- Upper shell of a plug-on toy gripper; goes on last, over the mechanism.
- Datum: underside, midway between the finger pivots; x left, y rear, z up; mm.
- Floor plate: 42 wide, bowed front at y −20.5, rear y 15, top z 1.8.
- Thread-forming screws 2 × 6 from below: heads bear at (8.4,0,10.4), (−8.4,0,3.9), (−14.2,9.4,3.9), under floors 1.5 thick inside hollow posts; above the floors the posts' bore is 4.15.
- Fingers: z 2.05 to 5.75, swinging out at both sides, where they sweep the walls from x ±14.8 in front to y 2.1. Keep the right one down at its pivot.
- Left pivot's gear: top z 17.2. Pinion at (−3.65,−12.7): top z 18.4. Neither may lift 0.5.
- Board: 1.2 thick, y 10.2 to 11.4, x −8 to 19.8, top z 15, upper left corner cut off from (x 19.8, z 9.65) to (x 15.3, z 15). Its socket opens left, y 6.5 to 10.2, z 2.35 to 9.85. Its lead, four 0.8 wires, comes out of the bumper and turns left behind the cover, below z 5 as far as x 12.
- Robot's bumper: flat, y 18.4. Two snap pins, x ±8, z 11.4, bore 4.85, barbs catching 5.5 deep, about 14 N pull each.
- Falls from 0.75 m; 20,000 yearly.

The cover also serves as the mechanism's lid, so its inside does the holding down. A rib sits 0.25 mm above the right finger's root, another 0.25 mm above the gear, and a ring 0.4 mm above the pinion, which keeps that on its spline. Slotted ribs steady the board's top edge.

Three bosses drop into the hollow posts and take the screws, so the cover braces the pivots' upper ends.

The shell is ABS with 1.6 mm walls, which suits falls and thread-forming screws. Its arched roof is 22 mm high in the middle and clears the pinion. The plain arch would be too close to the gear: a lug on that reaches 8 mm from the left pivot, to x 16.4, where the arch's underside is at z 17.26, only 0.06 mm above it, and might rub. So a flat at z 17.5 is cut into the underside there, x 15.5 to 17 and y −4 to 4; it gives the lug 0.3 mm and leaves 1.2 mm of roof. A slot-shaped pad stands out at the rear to meet the bumper, with a bore for each snap pin and a blind hole between them to avoid a thick lump.

It is injection moulded. The core shuts off the finger slots and socket window along edges that lean 3.5°, and a rear slide forms the pad.

The left finger slot runs on into the socket window. If it stopped short, a tongue of wall would stand between them, 1.1 mm wide at its foot and 4.3 mm high, with nothing behind it. Some 6.5 N on its foot would break it (40 MPa × 0.7 mm³ / 4.3 mm), and a thumb that presses the plug home can give more.

The model, in build123d:

```python
"""Gripper cover."""

import functools
import math
from build123d import *

Y = Vector(0, 1, 0)
Z = Vector(0, 0, 1)
SIDES = (1, -1)
DRAFT = 0.6
SHUT_OFF = 3.5  # the lean of edges along which a mould's halves shut on each other
PIN_PITCH, PIN_BORE, PIN_DEPTH, PIN_RECESS, PIN_RECESS_DEPTH = 8, 4.85, 7.8, 6.2, 0.8
PIN_CATCH = PIN_DEPTH - PIN_RECESS_DEPTH
PAD = (31.5, 8.3)
PILOT = 1.6
BOSS_D = 4.2
BOARD_T = 1.2
GRIP_HALF, GRIP_NOSE, GRIP_CHEEK, GRIP_HEEL, GRIP_TAIL, GRIP_PAD = 21, -20.5, -10, 14.2, 15, 18.4
GRIP_H, GRIP_ARCH, GRIP_WALL, GRIP_FLOOR, GRIP_PIN_Z = 22, 46, 1.6, 1.8, 11.4
GRIP_CORNER, GRIP_INNER_CORNER, GRIP_FILLET = 2.6, 1.2, GRIP_WALL / 2  # upright corners outside and inside; the inside corner under the roof
GRIP_CATCH = 5.5
FINGER_Z = 2.05
FINGER_T = 3.7
MODULE = 0.7
FINGER_TEETH = 24
SECTOR_TEETH = 40
PINION_TEETH = 10
PINION_ANGLE = 226.5
PIVOT_X = MODULE * FINGER_TEETH / 2
PINION_AT = Vector(PIVOT_X, 0) + Vector(MODULE * (SECTOR_TEETH + PINION_TEETH) / 2, 0).rotate(Axis.Z, PINION_ANGLE)
SERVO = (16, 8.2, 13.2)
SERVO_TOP = GRIP_FLOOR + SERVO[2]
SECTOR_Z = SERVO_TOP + 0.2
SECTOR_T = 2
PINION_T = 3.2
KEEPER, KEEPER_Z = (4.2, 2.2), SECTOR_Z + PINION_T + 0.4  # a ring under the roof keeps the pinion on its spline, and clears the stub of its gate
GRIP_DECK, POST_TOP = FINGER_Z + FINGER_T + 0.25, SECTOR_Z + SECTOR_T + 0.2
GRIP_SCREWS = [(PIVOT_X, 0, 10.4), (-PIVOT_X, 0, 3.9), (-14.2, 9.4, 3.9)]  # where their heads bear
GRIP_SEAT = 1.5  # the floor of each screw's well
GRIP_BOARD_Y, GRIP_BOARD = 10.2, (-8, 19.8, 15)
GRIP_PORT = (7.5, 3.7, 6)
GRIP_PORT_Z = 6.1


def slope(degrees):
    return math.tan(math.radians(degrees))


def post(at, way, length, d, draft=DRAFT):
    """A round boss or core pin of diameter d at `at`, which narrows along `way`; a negative draft widens it."""
    foot = Plane(at, z_dir=way)
    return Solid.make_cone(d / 2, d / 2 - length * slope(draft), length, foot) if draft else Solid.make_cylinder(d / 2, length, foot)


def block(x0, x1, y0, y1, z0, z1, draft=DRAFT):
    """A rib or pocket with that outline at z0, which narrows toward z1."""
    w, d, h = abs(x1 - x0), abs(y1 - y0), abs(z1 - z0)
    lean = h * slope(draft)
    wedge = Solid.make_wedge(w, h, d, lean, lean, w - lean, d - lean).moved(Pos(-w / 2, 0, -d / 2))
    return wedge.moved(Pos((x0 + x1) / 2, (y0 + y1) / 2, z0) * Rot(90 if z1 > z0 else -90, 0, 0))


def pilot(at, way, depth, d=PILOT):
    """The cored hole for a thread-forming screw, with its lead-in."""
    return post(at, way, depth, d + depth * slope(0.7), 0.7) + post(at, way, 0.4, d + 0.6, 35)


def pin_hole(at, way, depth=PIN_CATCH + 0.1, bore=PIN_BORE):
    mouth = Vector(at) + way * PIN_RECESS_DEPTH
    return post(at, way, depth, bore, 0) + post(Vector(at) - way, way, 1 + PIN_RECESS_DEPTH, PIN_RECESS + 0.13, 2) + post(mouth, way, 0.3, bore + 0.5, 45)


GRIP_WINDOW_TOP = GRIP_PORT_Z + GRIP_PORT[0] / 2 + 0.6


def grip_plan(inset=0.0, z=0.0):
    half = GRIP_HALF - inset
    with BuildSketch(Plane.XY.offset(z)) as outline:
        with BuildLine():
            ThreePointArc((-half, GRIP_CHEEK + 0.4 * inset), (0, GRIP_NOSE + inset), (half, GRIP_CHEEK + 0.4 * inset))
            Line((half, GRIP_CHEEK + 0.4 * inset), (half, GRIP_HEEL - inset))
            ThreePointArc((half, GRIP_HEEL - inset), (0, GRIP_TAIL - inset), (-half, GRIP_HEEL - inset))
            Line((-half, GRIP_HEEL - inset), (-half, GRIP_CHEEK + 0.4 * inset))
        make_face()
        fillet(outline.vertices(), max(GRIP_CORNER - inset, GRIP_INNER_CORNER))
    return outline.sketch.face()


def grip_arch(drop):
    return post((0, -30, GRIP_H - GRIP_ARCH), Y, 60, 2 * (GRIP_ARCH - drop), 0)


@functools.cache
def grip_skin(wall=0.0):
    with BuildPart() as solid:
        loft([grip_plan(wall, GRIP_FLOOR - wall), grip_plan(wall + 0.25, GRIP_H + 1)])
        add(grip_arch(wall), mode=Mode.INTERSECT)
        top = solid.faces().sort_by(Axis.Z)[-1]
        if wall:
            fillet(top.edges(), GRIP_FILLET)
        else:
            chamfer(top.edges(), 1.1, 3, reference=top)
    return solid.part


def grip_openings():
    """The fingers' slots and the window of the socket. Their sides lean, for the mould's halves to shut on. The left slot runs on into the window, as a tongue of wall between them would break"""
    slots = [block(s * 14, s * 23, -19.5, rear, 0, GRIP_DECK + 0.1, SHUT_OFF) for s, rear in zip(SIDES, (7, 4.8))]
    return slots + [block(18.2, 23, GRIP_BOARD_Y - GRIP_PORT[1] - 0.8, GRIP_BOARD_Y + BOARD_T + 0.8, 0, GRIP_WINDOW_TOP, SHUT_OFF)]


def grip_board_slot():
    return block(GRIP_BOARD[0] - 0.15, 16, GRIP_BOARD_Y - 0.12, GRIP_BOARD_Y + BOARD_T + 0.12, GRIP_FLOOR, GRIP_BOARD[2] + 0.2, 0)


def grip_pin_holes():
    """Two for the mounting pins; the blind one between them cores out the pad."""
    return [pin_hole((s * PIN_PITCH, GRIP_PAD, GRIP_PIN_Z), -Y, GRIP_CATCH + 0.1) for s in SIDES] + [pin_hole((0, GRIP_PAD, GRIP_PIN_Z), -Y, GRIP_PAD - GRIP_TAIL)]


@functools.cache
def make_gripper_cover():
    with BuildPart() as fittings:  # screw bosses, ribs that keep the following finger and the sector down, the pinion's keeper, and the board's slots
        add([post((x, y, z + GRIP_SEAT), Z, GRIP_H - z, BOSS_D - 0.2, -DRAFT) for x, y, z in GRIP_SCREWS])
        add([block(x - 0.65, x + 0.65, -5, 5, GRIP_H, z) for x, z in ((-PIVOT_X, GRIP_DECK), (PIVOT_X, POST_TOP + 0.05))])
        add([block(x - 0.65, x + 0.65, GRIP_BOARD_Y - 1.6, GRIP_TAIL, GRIP_H, GRIP_BOARD[2] - 0.9) for x in (-3.5, 12.5)])
        add(post(PINION_AT + Z * KEEPER_Z, Z, GRIP_H - KEEPER_Z, KEEPER[0], -DRAFT))
        add([grip_board_slot(), post(PINION_AT + Z * KEEPER_Z, Z, GRIP_H - KEEPER_Z, KEEPER[1])], mode=Mode.SUBTRACT)
        add(grip_skin(GRIP_WALL / 2), mode=Mode.INTERSECT)
    with BuildPart() as hatching:
        with BuildSketch(Plane.XY.offset(GRIP_H - 1)):
            with Locations((0, 3.4)):
                with Locations(Rot(0, 0, 45)):
                    with GridLocations(0, 1.5, 1, 15):
                        Rectangle(30, 0.5)
                RectangleRounded(7.6, 19, 2.8, mode=Mode.INTERSECT)
                SlotOverall(8.4, 3.8, rotation=90)
                SlotOverall(7.4, 2.8, rotation=90, mode=Mode.SUBTRACT)
        extrude(amount=2)
        with BuildSketch(Plane.XY.offset(GRIP_H - 1)):
            with Locations((0, 3.4)):
                RectangleRounded(8, 19.4, 3)
                RectangleRounded(7.2, 18.6, 2.6, mode=Mode.SUBTRACT)
        extrude(amount=2)
        add(grip_arch(0.25), mode=Mode.SUBTRACT)
    with BuildPart() as cover:
        add(grip_skin())
        with BuildSketch(Plane.XZ.offset(-GRIP_PAD)):  # the pad that meets the bumper, and leaves room under it for the lead to turn
            with Locations((0, GRIP_PIN_Z)):
                SlotCenterToCenter(2 * PIN_PITCH, PAD[1])
        extrude(amount=GRIP_PAD - GRIP_HEEL + 0.4, taper=-1)
        add(grip_skin(GRIP_WALL), mode=Mode.SUBTRACT)
        add(fittings.part)
        add(grip_openings(), mode=Mode.SUBTRACT)
        add([*grip_pin_holes(), *(pilot((x, y, z + GRIP_SEAT), Z, 16.2 - z) for x, y, z in GRIP_SCREWS)], mode=Mode.SUBTRACT)
        add(block(15.5, 17, -4, 4, SECTOR_Z, SECTOR_Z + SECTOR_T + 0.3), mode=Mode.SUBTRACT)  # a flat under the roof, which clears the sector's lug
        add(hatching.part, mode=Mode.SUBTRACT)
    return cover.part


result = make_gripper_cover()
```
